Left pod: the body inside a small robot's left track. Places are (forward, up) from the drive axis; "out" is from the chassis face.

- Chassis: M4 at (71, 28.5), (170, 28.5), (222, 28.5); 9 mm lead holes with 10 x 1.5 O-rings at (86, 28), (136, 28).
- Hub: 63 mm flange seated 4 out, six M4 on a 50 circle, then a 63 x 5 seal. Its lead cap: M3 at (-34, 0), (42, ±14); leads return at (71, 1).
- Inside: battery 135.4 x 50.8 x 52.4, with two 12 mm ribs on top, at 136 and 204 forward, that bring it to 58.8 and 60.6; two 48 x 26 boards centred at 80 forward, on M2.5 standoffs at (59.5, 2.7), (100.5, 21.7) and (59.5, -23), (100.5, -4).
- Door: 3 mm hinge pins 58 out, 33 down; M4 latches at 58.5, 150, 240 forward, 31 up.
- Nose plates: 39 apart, centred 34 out, M5 at (260, ±23).
- Track: inner faces at ±41, on 4 mm skids, M3 at 59, 156, 253 forward.

The hub reacts 16 N m. Mud, rain. 400 a year.

One piece has to hold hub, nose and chassis face true to each other, so I mill it from 6061 plate. The skids leave a body 74 mm high. Two bays open outward under one door, the boards' behind and the battery's ahead, with a 2.5 mm wall between. The floor against the chassis is 3 mm, thinned to 2 mm behind the battery.

At the hub, a 67 mm boss stands 15 mm out and is bored 63 mm, so flange and seal share one bore. The six screws are countersunk through the 4 mm left behind it. At 16 N m each takes 16 / (6 x 0.025) = 107 N.

The skids cover the top and bottom, so I pocket the metal beneath them down to a 1.6 mm skin. The upper skid's middle screw hole is drilled 6.5 mm deep. If the solid round the middle latch ended at 154.5 mm forward, as the latch alone needs, the battery bay's rounded corner would leave only about 5 mm of roof at the hole's front edge, and the hole would break through and let water in. So that solid runs on to 160 mm, which leaves 4 mm under the hole and 2.5 mm ahead of it; the battery's ribs stay clear of it. Ahead, the body narrows to a 39 mm tongue, and the nose plates bolt to its sides in threads 10 mm deep. Most deep pockets have corners of about 6 mm radius, for a stout cutter.

The part in CadQuery (millimetres):

```python
"""Left pod. The drive axis lies at y = 0, z = 51, with y forward and z up; the chassis face is at x = -76, and out is toward -x.

The body is drawn on the +x side and mirrored at the end.
"""

import math
import cadquery as cq

SIDES = (-1, 1)
PITCH = {2: 0.4, 2.5: 0.45, 3: 0.5, 4: 0.7, 5: 0.8, 6: 1, 6.35: 0.7, 11: 0.9, 12: 1, 16: 1, 24: 1, 26: 1}  # 6.35 is SMA, 1/4-36; 11 is TNC, 7/16-28
CLEAR = {2: 2.4, 2.5: 2.9, 3: 3.4, 4: 4.5, 5: 5.5, 6: 6.6}
LEAD_IN = 0.4
PIN_FIT = 0.02  # holes for pressed m6 pins are reamed so much under size
FOAM_GAP = 1


def circle_of(r, count, first=0):
    return [(r * math.cos(a), r * math.sin(a)) for a in (math.radians(first + 360 * k / count) for k in range(count))]


def grid(us, vs):
    return [(u, v) for u in us for v in vs]


AXLE_Z = 51
TRACK_X = 110
TRAY_HALF = 76
WALL = 3
POD_SCREWS = grid((71, 170, 222), (79.5,))
BATTERY_PORT, DRIVE_PORT = (136, 79), (86, 79)
POD_OUT, POD_Y, POD_HALF, CHEEK_OUT, SEAL_OUT = 130, (51.5, 247), 37, 83, 91
DRIVER_BAY = (54.5, 105.5)
BATTERY_BAY = (108, 244)
BAY_Z = (23, 84)
TONGUE_HALF, TONGUE_END, TONGUE_WINDOW = 19.5, 266, (AXLE_Z - 17.5, AXLE_Z + 17.5)
DOOR_HINGE, DOOR_LUG, DOOR_PIN = (134, 18), 5, 3
DOOR_LATCHES = grid((58.5, 150, 240), (82,))
CAPTIVE_ROOM = 5.5
SKID_SCREWS = (59, 156, 253)
SKID_POCKET_Z = (BAY_Z[0] - 1.6, BAY_Z[1] + 1.6)
NOSE_BOLTS = [(260, 23), (260, -23)]
DRIVER_HOLES = [(-20.5, 9.5), (20.5, -9.5)]
POD_BOARD_Y, POD_BOARDS, HUB_PORT = 80, [(25, 63.2), (11, 37.5)], (71, 52)  # flipper and track driver, as (spacer, height)
HUB_CAP_SCREWS = [(-34, 0), (42, -14), (42, 14)]
HUB_SCREWS = circle_of(25, 6, 30)


def about(half, middle=0):
    return middle - half, middle + half


def block(xs, ys, zs, r=0, along="Z"):
    """A box between those limits, with its edges along one axis rounded."""
    solid = cq.Workplane().box(xs[1] - xs[0], ys[1] - ys[0], zs[1] - zs[0], centered=False).translate((xs[0], ys[0], zs[0]))
    return solid.edges(f"|{along}").fillet(r) if r else solid


def facing(body, plane, at, points):
    """Places on the face at that origin, with the plane's normal pointing out of the body."""
    return body.copyWorkplane(cq.Workplane(plane, origin=at)).pushPoints(points)


def flipped(points):
    """The same points for the planes ZY, YX and ZX."""
    return [(v, u) for u, v in points]


def tapped(places, m, depth):
    return places.cboreHole(m - PITCH[m], m, depth, depth + 2 * PITCH[m])


def countersunk(places, m, depth):
    return places.cskHole(CLEAR[m], 2.24 * m, 90, depth)


def bay_opening(ys, start, end):
    """A bay's opening, which passes under the door latches."""
    low, high = BAY_Z
    (rear, _), (y, _), (front, _) = DOOR_LATCHES
    top = [(ys[1], high), (rear + 4.5, high), (rear + 4.5, 77.5), (ys[0], 77.5)]
    if ys == BATTERY_BAY:
        ahead = SKID_SCREWS[1] + 4  # the solid round the middle latch also closes the upper skid's screw hole
        top = [(ys[1], 77.5), (front - 4.5, 77.5), (front - 4.5, high), (ahead, high), (ahead, 77.5), (y - 4.5, 77.5), (y - 4.5, high), (ys[0], high)]
    return (
        cq.Workplane("YZ", origin=(start, 0, 0))
        .polyline([(ys[0], low), (ys[1], low), *top])
        .close()
        .extrude(end - start)
        .edges("|X")
        .edges("<Y or >Y or >Z")
        .fillet(6.2)
    )


def on_axle(points):
    return [(y, z + AXLE_Z) for y, z in points]


def pod(side):
    heights, floor = about(POD_HALF, AXLE_Z), TRAY_HALF + WALL
    body = block((TRAY_HALF, POD_OUT), POD_Y, heights)
    cheek = (
        cq.Workplane("YZ", origin=(TRAY_HALF, 0, 0))
        .moveTo(0, heights[0])
        .lineTo(POD_Y[0], heights[0])
        .lineTo(POD_Y[0], heights[1])
        .lineTo(0, heights[1])
        .threePointArc((-POD_HALF, AXLE_Z), (0, heights[0]))
        .close()
        .extrude(CHEEK_OUT - TRAY_HALF)
    )
    boss = cq.Workplane("YZ", origin=(CHEEK_OUT, 0, AXLE_Z)).circle(67 / 2).extrude(SEAL_OUT - CHEEK_OUT)
    body = body.union(cheek).union(boss)
    for s in SIDES:
        body = body.cut(block((floor - 1, CHEEK_OUT), (29, POD_Y[0] - 2), about(7.5, AXLE_Z + s * 26.5), 6.2, "X"))
    body = body.union(block(about(TONGUE_HALF, TRACK_X), (POD_Y[1], TONGUE_END), heights))
    body = body.cut(block((TRACK_X - TONGUE_HALF + 2, POD_OUT), (POD_Y[1] + 0.5, TONGUE_END - 4), TONGUE_WINDOW, 6.2, "X"))
    for y in (POD_Y[0], POD_Y[1] - DOOR_LUG):
        body = body.union(block((POD_OUT, DOOR_HINGE[0] + 3), (y, y + DOOR_LUG), (heights[0], DOOR_HINGE[1] + 3)))
    for bay in (DRIVER_BAY, BATTERY_BAY):
        body = body.cut(bay_opening(bay, floor, POD_OUT + 10))
    body = body.cut(block((floor - 1, floor), (BATTERY_BAY[0] + 6, BATTERY_BAY[1] - 6), (26, 70), 10.2, "X"))
    body = body.union(block((POD_OUT, POD_OUT + FOAM_GAP), POD_Y, (heights[1] - 1.5, heights[1])))  # the door lands here with its gasket squeezed

    inside = (TRAY_HALF, 0, 0)
    posts = [(POD_BOARD_Y + dy, z + side * dz) for _, z in POD_BOARDS for dy, dz in DRIVER_HOLES]
    body = countersunk(facing(body, "ZY", inside, flipped(posts)), 2.5, WALL)
    seal = (  # shaft seal 55 x 63 x 5
        cq.Workplane("XY", origin=(0, 0, AXLE_Z))
        .polyline([
            (SEAL_OUT, 0),
            (SEAL_OUT, 63 / 2 + LEAD_IN),
            (SEAL_OUT - LEAD_IN, 63 / 2),
            (SEAL_OUT - 11, 63 / 2),
            (SEAL_OUT - 11, 34 / 2),
            (SEAL_OUT - 15, 34 / 2),
            (SEAL_OUT - 15, 0),
        ])
        .close()
        .revolve(360, (0, 0), (1, 0))
    )
    body = body.cut(seal)
    body = body.cut(block((TRAY_HALF, CHEEK_OUT), (10, 27), about(7, AXLE_Z), 4.2, "X"))
    body = countersunk(facing(body, "ZY", inside, flipped(on_axle(HUB_SCREWS))), 4, 4)
    body = tapped(facing(body, "ZY", inside, flipped(on_axle(HUB_CAP_SCREWS))), 3, 8.2)
    body = facing(body, "ZY", inside, flipped(POD_SCREWS)).hole(CLEAR[4], WALL)
    body = facing(body, "ZY", inside, flipped([BATTERY_PORT, DRIVE_PORT])).cboreHole(9, 13.2, 1.15, WALL)  # O-ring 10 x 1.5
    body = facing(body, "ZY", inside, flipped([HUB_PORT])).hole(12.5, WALL)
    body = facing(body, "YZ", (POD_OUT, 0, 0), DOOR_LATCHES).cboreHole(4, 4.8, CAPTIVE_ROOM, 12)
    body = facing(body, "YZ", (POD_OUT, 0, 0), DOOR_LATCHES).hole(3.3, 13.4)

    bolts, skid_screws = on_axle(NOSE_BOLTS), grid((TRACK_X,), SKID_SCREWS)
    body = tapped(facing(body, "ZY", (TRACK_X - TONGUE_HALF, 0, 0), flipped(bolts)), 5, 10)
    body = tapped(facing(body, "YZ", (TRACK_X + TONGUE_HALF, 0, 0), bolts), 5, 10)
    body = tapped(facing(body, "YX", (0, 0, heights[0]), flipped(skid_screws)), 3, 5.5)
    body = tapped(facing(body, "XY", (0, 0, heights[1]), skid_screws), 3, 5.5)

    for rear, front in zip(SKID_SCREWS, SKID_SCREWS[1:]):  # under the skids
        for zs in zip(heights, SKID_POCKET_Z):
            body = body.cut(block(about(16.5, TRACK_X), (rear + 4, front - 4), sorted(zs), 6.2))
    # a rebate beside the lower skid
    body = body.cut(block((TRAY_HALF - 10, TRACK_X - TONGUE_HALF), (DRIVER_BAY[0], TONGUE_END), (heights[0], SKID_POCKET_Z[0]), 6.2))
    # a gutter beside the upper one, open ahead
    body = body.cut(block((floor, TRACK_X - TONGUE_HALF), (DRIVER_BAY[0], TONGUE_END), (SKID_POCKET_Z[1], heights[1]), 5.2))
    for zs in zip(heights, TONGUE_WINDOW):  # between the nose bolts
        body = body.cut(block(about(6.5, TRACK_X), (SKID_SCREWS[-1] + 6, TONGUE_END + 10), sorted(zs), 5.2))
    body = facing(body, "XZ", (0, POD_Y[0], 0), [DOOR_HINGE]).hole(DOOR_PIN - PIN_FIT, DOOR_LUG)
    body = facing(body, "ZX", (0, POD_Y[1], 0), flipped([DOOR_HINGE])).hole(DOOR_PIN - PIN_FIT, DOOR_LUG)
    return body.mirror("YZ") if side < 0 else body


result = pod(-1)
```
